- Body of a small toy robot, to which head, arms and a solar panel attach. Datum: middle of its underside; x across, y rearward, z up.
- Below: a plinth of 9.2 × 5.2 mm with a slot of 6.36 × 2.96 mm, narrowing 0.6° a side, 6.45 mm deep. Under it is a gearbox window of 7.2 × 3.1 mm, with room down to z = −8.1. The body goes on and comes off by hand.
- Arms: 3 mm ribbed sockets, 3.5 mm deep, opening at x = ±11.4, y = 1.8, z = 16.2.
- Head: upright 3 mm ribbed socket, opening at y = −0.7, z = 24.6.
- Panel: its stalk's C-clip, 4.6 mm wide, grips a 3 mm cross pin at y = 8.6, z = 32.6. The stalk's flat heel runs 4 mm behind the pin and 4.5 mm below it. Above the heel its back is a flat spine, 3 mm wide, 4 mm from the pin's axis and leaning 9° toward the post. Tilt must end 4° forward and 77° back of upright.
- Limbs are pulled with up to 28 N.
- 200,000 a year.

Five neighbours attach here on two axis directions, x and z. If the mould opens front to back, every peg and the hinge pin lie across the draw and can sit on the parting. So the torso is one ABS shell, open at the back, with no slides and no second half. The walls are about 1.4 mm, and the chest plate is cored from behind. Only the crown departs from that: it is 1.1 mm thick at its back edge and 2.5 mm at the neck, where it may sink, under the head.

Solid 3 mm pegs, 3.5 mm long, serve shoulders and neck. At 28 N along it a peg sees 28 / 7.1 = 4 MPa, and its root is rounded. An arm pulled across its peg bends it: with the force at the tip, 28 × 3.5 / 2.65 = 37 MPa, close under the 40 or so at which ABS yields. It holds with little to spare, so the arms of the first mouldings must be pulled across their pegs too.

Two other pulls miss the 28 N. An arm pulled outward by its hand, 28 mm from the peg, pries: the peg yields at 40 × 2.65 / 28 = 4 N. The arms must therefore be moulded in soft polyethylene (LDPE), which yields at about 10 MPa. Their 6.4 × 2.3 mm plate then folds at about 10 × 5.6 = 56 N mm, when the peg sees only 56 / 2.65 = 21 MPa. The head, pulled sideways at its middle, 5.4 mm above the peg's root, gives 28 × 5.4 / 2.65 = 57 MPa. The neck's peg and the head's socket must grow to 3.6 mm, which brings that down to 28 × 5.4 / 4.58 = 33 MPa.

Two ears, 4.9 mm apart, carry the hinge pin and leave the clip 0.3 mm of side play. Behind them a bridge, cut to the stalk's own angles, stops the tilt both ways. The heel meets its front, and the spine lies on its top.

The tongue is split into a stiff middle and two 1.1 mm fingers with 0.4 mm barbs. They spring out under the slot and let go to a firm pull. The tip enters the gearbox window and keys the body there.

CAD program (CadQuery, mm):

```python
"""Torso. One shell, open at the back, with its tongue and pegs on the parting."""

import math
import cadquery as cq

DRAFT, RIB_DRAFT = 1, 0.6
WALL = 1.2
SNAP_PLAY = 0.1
LEAD, ROOT_R = 0.3, 0.25  # lead-in chamfer, and the radius at a peg's root
BLEND, EDGE_R = 0.6, 0.3  # where a boss flows into its shell, and on small edges that show
PIVOT_D = 3  # shoulders, neck and panel hinge
BELLY_R = 9
PLINTH_TOP = 15.5
TORSO_H, CHEST_W, WAIST_W, CHEST_Z, WAIST_Z = 23, 22.4, 13.2, 11.4, 8.4
CHEST_Y, WAIST_Y, BACK_Y = -8.5, -7, 5.4
BREAST_R, TORSO_EDGE, CROWN, SHOULDER_DROP = 6, 2.3, 0.35, 1.3
PLATE_W, PLATE_TOP, PLATE_TIP, PLATE_H, PLATE_R = 22.2, 17, 8, 1.3, 1.7  # chest plate, to its sharp corners
FOOT, FOOT_FINGER, FOOT_SLIT, FOOT_BARB = (6.4, 3), 1.1, 0.9, 0.4  # tongue through the plinth into the gearbox
FOOT_L, FOOT_TIP = PLINTH_TOP - BELLY_R + SNAP_PLAY, 1.2  # to its barbs, and beyond
SHOULDER_Y, SHOULDER_Z = 1.8, 16.2
NECK_D, NECK_Y, NECK_Z = 4, -0.7, 24.6
PIVOT_L = 3.5  # solid pegs of head and arms; in their ribbed sockets they turn at 40 N mm and pull off at 28 N
COLLAR_WIDTH, COLLAR_Y, COLLAR_Z, COLLAR_T, COLLAR_ROOT = 15.4, 10, 24.8, 1, TORSO_H - 0.3
HINGE_Y, HINGE_Z, EAR_R, EAR_T, EAR_GAP, EAR_EDGE = 8.6, 32.6, 2.8, 1.5, 4.9, 0.5
STOP_BACK, STOP_W, CHEEK_H = 6, 6, 5.6  # bridge behind the ears, from the hinge pin to its back face; it ends the panel's tilt both ways
HINGE_STEP_Z, STOP_TOP = NECK_Z + PIVOT_L + 0.1, HINGE_Z - 1.8  # the bridge lies between these heights, where the ears' draft changes its way
ARM_X = CHEST_W / 2 + 0.2
LEAN = 3
STALK_L = 24.6
SPINE_R = 4
SPINE_ANGLE = 9
HEEL_Y = SPINE_R
TILT_RANGE = [-80, 1]  # degrees from the stalk's usual lean, which is LEAN forward of upright; minus is back


def corners(face, *points):
    """The corners of a face that lie at these points."""
    return [min(face.Vertices(), key=lambda v: (v.Center() - cq.Vector(*point)).Length) for point in points]


def blend(body, boss, radius):
    """Joins a boss to a body and rounds the edges along which they meet."""

    def meets(edge):
        middle = cq.Vertex.makeVertex(*edge.positionAt(0.5).toTuple())
        return all(middle.distance(part.val()) < 0.01 for part in (body, boss))

    return body.union(boss).edges().filter(meets).fillet(radius)


def peg(diameter, length, plane):
    """A peg with a rounded root and a lead-in, standing on a plane."""
    r = diameter / 2
    return (
        cq.Workplane(cq.Plane(plane.origin, plane.xDir, plane.yDir * -1))
        .moveTo(0, -ROOT_R)
        .lineTo(r + LEAD, -ROOT_R)
        .lineTo(r + LEAD, 0)
        .lineTo(r + ROOT_R, 0)
        .tangentArcPoint((r, ROOT_R), relative=False)
        .lineTo(r, length - LEAD)
        .lineTo(r - LEAD, length)
        .lineTo(0, length)
        .close()
        .revolve(360, (0, 0), (0, 1))
    )


def torso_outline(inset, top):
    """The torso from the front: a broad chest over a narrow waist."""
    chest, waist = CHEST_W / 2, WAIST_W / 2
    half = [(waist - 0.4, 0), (waist, WAIST_Z), (chest, CHEST_Z), (chest, top + inset)]
    outline = cq.Face.makeFromWires(cq.Wire.makePolygon([*half, *[(-x, z) for x, z in half[::-1]]], close=True))
    for (x, z), radius in zip(half, (2.6, 4, 2.6)):
        outline = outline.fillet2D(radius, corners(outline, (x, z), (-x, z)))
    wire = outline.outerWire()
    if inset:
        wire = wire.offset2D(-inset, "intersection")[0]
    return cq.Sketch().face(wire)


def torso_side(inset):
    """The torso from the side; inset gives the room inside, open at the back."""
    front, top = CHEST_Y + inset, TORSO_H - inset
    if inset:
        wire = cq.Wire.makePolygon(
            [(WAIST_Y + inset, -1), (2 * BACK_Y, -1), (2 * BACK_Y, top - SHOULDER_DROP + 0.4), (front, top - SHOULDER_DROP + 0.1), (front, CHEST_Z)],
            close=True,
        )
    else:
        line = cq.Wire.makePolygon([(front, top - 0.5), (front, CHEST_Z), (WAIST_Y, -1), (BACK_Y, -1), (BACK_Y, top - SHOULDER_DROP)])
        crown = cq.Vector(0, top)
        wire = cq.Wire.assembleEdges([
            *line.Edges(),
            cq.Edge.makeTangentArc(crown, cq.Vector(1, 0), cq.Vector(BACK_Y, top - SHOULDER_DROP)),
            cq.Edge.makeTangentArc(crown, cq.Vector(-1, 0), cq.Vector(front, top - 0.5)),
        ])
    side = cq.Face.makeFromWires(wire)
    side = side.fillet2D(BREAST_R - inset, corners(side, (front, top)))
    side = side.fillet2D(30, corners(side, (front, CHEST_Z)))
    return cq.Sketch().face(side.outerWire())


def chest_plate(inset):
    plate = cq.Face.makeFromWires(cq.Wire.makePolygon([(-PLATE_W / 2, PLATE_TOP), (0, PLATE_TIP), (PLATE_W / 2, PLATE_TOP)], close=True))
    wire = plate.fillet2D(PLATE_R, plate.Vertices()).outerWire()
    if inset:
        wire = wire.offset2D(-inset)[0]
    return cq.Sketch().face(wire)


def wedge(width, at_y, widens, start=-BACK_Y, stop=3 * BACK_Y):
    """A strip along y, seen from above, of that width at at_y; it widens by the draft toward +y (1) or -y (-1)."""
    half = [(width / 2 + widens * (y - at_y) * math.tan(math.radians(DRAFT)), y) for y in (start, stop)]
    return cq.Sketch().face(cq.Wire.makePolygon([*half, *[(-x, y) for x, y in half[::-1]]], close=True))


def stop_bridge():
    """The bridge from the side, about the hinge pin: the stalk's heel lies flat on its front at one end of the tilt, the spine on its top at the other."""
    back, forward = (LEAN + end for end in TILT_RANGE)
    bridge = (
        cq.Sketch()
        .push([(STOP_BACK / 2, (STOP_TOP + HINGE_STEP_Z) / 2 - HINGE_Z)])
        .rect(STOP_BACK, STOP_TOP - HINGE_STEP_Z)
        .reset()
    )
    for reach, angle in ((HEEL_Y, forward), (SPINE_R, back + SPINE_ANGLE)):
        bridge = bridge.rect(2 * reach, STALK_L, angle=angle, mode="s")
    return bridge


def collar_and_ears():
    """The collar rises from the crown to a lip behind the shoulders, and carries the two ears of the panel's hinge."""
    height = HINGE_Z + 2 * EAR_R
    hinge = (
        cq.Workplane("YZ", origin=(-EAR_GAP, 0, 0))
        .moveTo(HINGE_Y - EAR_R, HINGE_Z)
        .lineTo(HINGE_Y - EAR_R - 1, TORSO_H - 0.5)
        .lineTo(BACK_Y, TORSO_H - 0.7)
        .lineTo(HINGE_Y + EAR_R, COLLAR_Z - 0.3)
        .lineTo(HINGE_Y + EAR_R, HINGE_Z)
        .threePointArc((HINGE_Y, HINGE_Z + EAR_R), (HINGE_Y - EAR_R, HINGE_Z))
        .close()
        .extrude(2 * EAR_GAP)
        .intersect(cq.Workplane("XY").placeSketch(wedge(EAR_GAP + 2 * EAR_T, HINGE_Y, 1)).extrude(height))
        .edges()
        .filter(lambda e: abs(e.Center().x) > EAR_GAP / 2 and e.Center().z > COLLAR_Z)
        .fillet(EAR_EDGE)
    )
    cheeks = (  # cheeks that carry the bridge
        cq.Workplane("XZ", origin=(0, HINGE_Y + EAR_R - EAR_EDGE, (STOP_TOP + HINGE_STEP_Z) / 2))
        .rect(EAR_GAP + 2 * EAR_T - 0.1, CHEEK_H)
        .workplane(offset=EAR_R - EAR_EDGE - STOP_BACK)
        .rect(STOP_W, STOP_TOP - HINGE_STEP_Z)
        .loft()
    )
    collar = (
        cq.Workplane("YZ", origin=(-COLLAR_WIDTH, 0, 0))
        .polyline([(0, COLLAR_ROOT), (0, TORSO_H - 1), (BACK_Y - 0.3, TORSO_H - SHOULDER_DROP - 0.2), (COLLAR_Y, COLLAR_Z - COLLAR_T), (COLLAR_Y, COLLAR_Z)])
        .close()
        .extrude(2 * COLLAR_WIDTH)
        .intersect(cq.Workplane("XY").placeSketch(wedge(COLLAR_WIDTH, COLLAR_Y, -1)).extrude(height))
    )
    hinge = hinge.union(cheeks).union(collar)
    hinge = hinge.cut(cq.Workplane("XY").placeSketch(wedge(EAR_GAP, HINGE_Y, 1)).extrude(HINGE_STEP_Z))
    for z, gap in ((HINGE_STEP_Z, wedge(EAR_GAP, HINGE_Y, -1)), (STOP_TOP, wedge(EAR_GAP, HINGE_Y, 1, start=HINGE_Y))):
        hinge = hinge.cut(cq.Workplane("XY", origin=(0, 0, z)).placeSketch(gap).extrude(height))
    return hinge


def foot():
    """The torso's tongue: a stiff middle between two fingers, whose ramped barbs spring out under the plinth's slot and let go to a firm pull."""
    side_x = FOOT[0] / 2 - FOOT_L * math.tan(math.radians(RIB_DRAFT))
    barb_w = FOOT[1] / 2 - 0.2
    tongue = cq.Workplane("XY").rect(*FOOT).extrude(-FOOT_L - FOOT_TIP, taper=RIB_DRAFT)
    tongue = tongue.union(cq.Workplane("XY").rect(*FOOT).extrude(WALL / 2))
    barb = (
        cq.Workplane("XZ", origin=(0, barb_w, 0))
        .polyline([(side_x - 0.2, 0.1 - FOOT_L), (side_x + FOOT_BARB, -FOOT_L - 0.3), (side_x + FOOT_BARB, -FOOT_L - 0.45), (side_x - 0.2, -FOOT_L - FOOT_TIP)])
        .close()
        .extrude(2 * barb_w)
    )
    slits = (
        cq.Workplane("XZ", origin=(0, FOOT[1], -FOOT_L - 0.2))
        .rarray(FOOT[0] - 2 * FOOT_FINGER - FOOT_SLIT, 1, 2, 1)
        .slot2D(2 * FOOT_L, FOOT_SLIT, 90)
        .extrude(2 * FOOT[1])
    )
    return tongue.union(barb).union(barb.mirror("YZ")).cut(slits)


def torso_room(wall):
    sections = [
        torso_outline(inset, TORSO_H + 2).moved(cq.Location((0, 0, -y)))
        for y, inset in ((CHEST_Y, wall + CROWN), (BACK_Y + 1, wall))
    ]
    side = cq.Workplane("YZ", origin=(-CHEST_W, 0, 0)).placeSketch(torso_side(wall)).extrude(2 * CHEST_W)
    return cq.Workplane("XZ").placeSketch(*sections).loft().intersect(side)


sections = [  # the flanks are crowned for draft
    torso_outline(CROWN if y else 0, TORSO_H + 2).moved(cq.Location((0, 0, -y)))
    for y in (CHEST_Y - 0.5, 0, 0.5 - CHEST_Y)
]
torso = (
    cq.Workplane("XZ")
    .placeSketch(*sections)
    .loft()
    .intersect(cq.Workplane("YZ", origin=(-CHEST_W, 0, 0)).placeSketch(torso_side(0)).extrude(2 * CHEST_W))
    .edges()
    .filter(lambda e: e.Center().y < BACK_Y - 0.1 and (e.BoundingBox().ylen < 3 or e.Center().z > CHEST_Z + 3)
            and not (e.BoundingBox().xlen > 10 and e.Center().z > 1))
    .fillet(TORSO_EDGE)
)

plate = (
    cq.Workplane("XZ", origin=(0, WAIST_Y + 0.3, 0))
    .placeSketch(chest_plate(0))
    .extrude(WAIST_Y - CHEST_Y + PLATE_H + 0.3, taper=5)
    .faces("<Y")
    .edges()
    .fillet(0.8)
)
torso = blend(torso, plate, EDGE_R)
torso = torso.union(collar_and_ears()).union(foot())

for side in (-1, 1):
    shoulder = cq.Plane((side * (ARM_X - SNAP_PLAY), SHOULDER_Y, SHOULDER_Z), (0, 0, 1), (side, 0, 0))
    torso = torso.union(cq.Workplane(shoulder).circle(NECK_D / 2).extrude(-WALL / 2))
    torso = torso.union(peg(PIVOT_D, PIVOT_L, shoulder))

torso = torso.union(  # hinge pin and bridge
    cq.Workplane("YZ", origin=(-EAR_GAP / 2 - LEAD, HINGE_Y, HINGE_Z))
    .placeSketch(stop_bridge().circle(PIVOT_D / 2))
    .extrude(EAR_GAP + 2 * LEAD)
)

neck = cq.Workplane("XY", origin=(0, NECK_Y, NECK_Z)).circle(NECK_D / 2).extrude(-(NECK_Z - TORSO_H + 0.5))
torso = blend(torso, neck, BLEND)
torso = torso.union(peg(PIVOT_D, PIVOT_L, cq.Plane((0, NECK_Y, NECK_Z), (1, 0, 0), (0, 0, 1))))

torso = torso.cut(torso_room(WALL + CROWN / 2))
torso = torso.cut(  # the chest plate is cored from behind
    cq.Workplane("XZ", origin=(0, WAIST_Y + 2, 0))
    .placeSketch(chest_plate(WALL + 0.2))
    .extrude(WAIST_Y - CHEST_Y + PLATE_H + 2 - WALL)
)

result = torso
```
